- Clamps a robot arm's cables where they enter the hollow hub of its upper arm, so that shoulder movement doesn't drag them along.
- Hub: round bore of 108 mm, open at its end.
- Motor: lies in the bore on the same axis, 80 mm square, with its corners cut to a 102 mm circle.
- Cables: nine, side by side on the motor's flat toward the elbow. Four are 5 mm thick, four 4 mm and one 2 mm. They are loose cores in braided sleeves and may be flattened a little.
- The cables are already in place, with their plugs on, when this part is fitted.
- The shoulder swings through 230° all day; the motor gets warm.
- It should come out again by hand for service. 400 a year.

The gap between a square motor and a round bore is a natural place for a clamp: a soft ring that fills it can press the cables onto the motor with no screws at all.

I cut it by laser from 8 mm rubber plate. The outside is 108.4 mm, so the bore squeezes it by 0.4 mm and holds it. The inside follows the motor's section. At the motor's corners about 3 mm of rubber is left, enough to keep the ring in one piece.

On the cables' flat there is a notch 38 mm wide, the sum of the nine: 4×5 + 4×4 + 2. It is 3.8 mm high, a little less than the 4 and 5 mm leads, so it grips them by flattening their sleeves. The thin earth lead is 2 mm thick: at that height it would have 1.8 mm of air above it, and the shoulder could drag it. It lies at one end of the row, so the last 2 mm of the notch at that end are only 1.6 mm high, and this lead is pressed too. The ring goes in with its low end over the earth lead.

A 1 mm slit opposite the notch lets the ring open and go round cables that already have their plugs on.

The ring sits flush with the hub's end, where fingers find nothing to hold. So it has a 4 mm hole, its middle 8 mm to one side of the slit and 5 mm from the motor, for a loop of 2 mm polyester cord knotted behind the ring. A pull on the loop peels the ring out from the slit. The loop stands 10 mm out, enough for finger and thumb. It must be no longer: the hole lies 46 mm from the hub's axis, so the loop reaches out to 56 mm, and at 58 mm begins the wall of the shoulder, which could catch it as it turns.

The model, in build123d:

```python
"""Hub bush. Slit to go over the harness, and squeezed into the hub's bore, where it presses the cables on to the J2 motor's flat."""

from collections import namedtuple
from build123d import *

HEAD = {3: 5.5, 4: 7, 5: 8.5, 6: 10, 8: 13, 10: 16}
Motor = namedtuple("Motor", "side length flange pilot pcd screw screws cap cap_long shaft shaft_long key collar collar_long sockets")
Sockets = namedtuple("Sockets", "at size way")  # of power and encoder; their plugs leave along way
MOTOR_750 = Motor(80, 125, 8, 70, 90, 6, 4, 52, 22, 19, 35, 6, 22, 14, Sockets(((23, 19, -108), (-23, 19, -108)), (12, 12, 10), (0, 0, -1)))  # short series, with its brake
BUSH_SLIT = 1
HUB_BORE = 108
HUB_BUSH_THICK, RUBBER_OVER, RIBBON = 8, 0.2, (38, 3.8)  # the notch that grips nine cables side by side
EARTH_END = (2, 1.6)  # the notch's low end, which presses the thin earth lead
CORD_HOLE, CORD_AT = 4, (8, -45)  # for the loop of cord that pulls the ring out; it stands out 10 mm at most, clear of the turning shoulder
UP = (Align.CENTER, Align.CENTER, Align.MIN)
DOWN = (Align.CENTER, Align.CENTER, Align.MAX)
CUT, KEEP = Mode.SUBTRACT, Mode.INTERSECT
FAR = 600


def polygon(*points):
    """A sketch through (x, y) points. A third number rounds that corner, or chamfers it if negative."""
    with BuildSketch() as sketch:
        Polygon(*[point[:2] for point in points], align=None)
        for x, y, size in [point for point in points if len(point) > 2]:
            corner = sketch.vertices().sort_by_distance((x, y, 0))[0]
            fillet(corner, size) if size > 0 else chamfer(corner, -size)
    return sketch.sketch


def panel(xs, ys, radius):
    return polygon((xs[0], ys[0], radius), (xs[1], ys[0], radius), (xs[1], ys[1], radius), (xs[0], ys[1], radius))


def centred(size, radius):
    return panel((-size[0] / 2, size[0] / 2), (-size[1] / 2, size[1] / 2), radius)


def rod(places, d, long, mode=Mode.ADD):
    """Cylinders that stand on the places; they hang below them if long is negative."""
    with Locations(*places):
        Cylinder(d / 2, abs(long), align=UP if long > 0 else DOWN, mode=mode)


def block(xs, ys, zs, mode=Mode.ADD):
    with Locations((min(xs), min(ys), min(zs))):
        Box(*[abs(b - a) for a, b in (xs, ys, zs)], align=Align.MIN, mode=mode)


def motor_section(motor):
    with BuildSketch() as section:
        add(centred((motor.side, motor.side), 1))
        Circle((motor.pcd + HEAD[motor.screw]) / 2 + (motor.screws > 2), mode=KEEP)
    return section.sketch


with BuildPart() as bush:
    rod([Location()], HUB_BORE + 2 * RUBBER_OVER, HUB_BUSH_THICK)
    extrude(motor_section(MOTOR_750), HUB_BUSH_THICK, mode=CUT)
    extrude(panel((-RIBBON[0] / 2, 0), (0, MOTOR_750.side / 2 + EARTH_END[1]), 0.5), HUB_BUSH_THICK, mode=CUT)
    extrude(panel((EARTH_END[0] - RIBBON[0] / 2, RIBBON[0] / 2), (0, MOTOR_750.side / 2 + RIBBON[1]), 1.5), HUB_BUSH_THICK, mode=CUT)
    block((-BUSH_SLIT / 2, BUSH_SLIT / 2), (0, -FAR), (0, HUB_BUSH_THICK), CUT)
    rod([Pos(*CORD_AT)], CORD_HOLE, HUB_BUSH_THICK, CUT)

result = bush.part
```
